A capped 50 mL conical tube stands in this part and is warmed or cooled through it. The tube is 29.3 mm across at the top and 27.6 mm above a 15 mm cone with a 4 mm tip. Heights count from the top face of the plate that carries the part and feeds it 10 W. The tube's tip sits 6.5 mm below that face, and the part's rim must end above a cover whose top is at 73 mm, inside a 35 mm hole. The plate is 12 mm thick and its underside must stay unbroken. Neighbouring axes are 37.5 mm apart. A knock may put 100 N sideways on the rim. Small leaks must stay inside, and users swab it with 70% ethanol. Each product takes four, so 2,400 are made a year.

Low mass and good conduction call for a thin aluminium cup. It is turned from 6061-T6 bar and anodised black. The outside is 34 mm and the bore 29.8, so the wall is 2.1 mm. The air gap is 1.1 mm just above the tube's cone and narrows towards the rim.

The seat has the slope of the tube's cone. Below 15 mm diameter it opens into a drilled pocket, so the tube rests on its cone and never on its tip. The pocket stays blind, with 1.3 mm of floor.

An M20 x 1 foot, 9 mm long, screws into the plate, and the shoulder above it carries heat across. A plain nose leads the fine thread in. The weakest section is the thread relief, 18.5 mm outside and 15 inside: 100 N × 77.5 mm / 353 mm³ = 22 MPa, far below yield.

Two 4 mm holes low on the outside take a pin spanner. The rim ends at 75.5 mm, 2.5 above the cover.

The model, in build123d:

```python
"""Well. Z = 0 is the lower end of its foot, 9 mm below the plate's top face."""

from math import radians, tan
from build123d import *

TUBE_FOOT_D = 27.6
TIP_D, CONE_H = 4, 15
CONE_SLOPE = (TUBE_FOOT_D - TIP_D) / 2 / CONE_H
WELL_D, BORE_D, WELL_DEPTH, LEAD_IN, RIM_BREAK = 34, 29.8, 82, 0.5, 0.3
TIP_H = 2.5  # from the well's foot to the tube's tip
WELL_L = TIP_H + WELL_DEPTH
POCKET_D, POCKET_POINT, WELL_FLOOR = 15, 140, 1.3  # drilled room round the tube's tip
SPIGOT_D = 20
SPIGOT_L = 9
RELIEF_D = 18.5
RELIEF_W = 2
NOSE_L = 2
SPANNER_D, SPANNER_DEPTH, SPANNER_Z = 4, 3, 13  # two holes for a pin spanner


def seat_height(d):
    """Where the well's cone is d across, from the well's foot."""
    return TIP_H + (d - TIP_D) / 2 / CONE_SLOPE


rim, bore, pocket, spigot, relief = WELL_D / 2, BORE_D / 2, POCKET_D / 2, SPIGOT_D / 2, RELIEF_D / 2
with BuildPart() as well:
    with BuildSketch(Plane.XZ):
        Polygon((0, 0), (relief - RIM_BREAK, 0), (relief, RIM_BREAK), (relief, NOSE_L), (spigot, NOSE_L + spigot - relief),
                (spigot, SPIGOT_L - RELIEF_W), (relief, SPIGOT_L - RELIEF_W), (relief, SPIGOT_L), (rim - RIM_BREAK, SPIGOT_L),
                (rim, SPIGOT_L + RIM_BREAK), (rim, WELL_L - RIM_BREAK), (rim - RIM_BREAK, WELL_L),
                (bore + LEAD_IN, WELL_L), (bore, WELL_L - LEAD_IN), (bore, seat_height(BORE_D)),
                (pocket, seat_height(POCKET_D)), (pocket, WELL_FLOOR + pocket / tan(radians(POCKET_POINT / 2))),
                (0, WELL_FLOOR), align=None)
    revolve(axis=Axis.Z)
    with Locations([Location((0, side * rim, SPANNER_Z), (90, 0, 0)) for side in (-1, 1)]):
        Hole(SPANNER_D / 2, SPANNER_DEPTH)

result = well.part
```
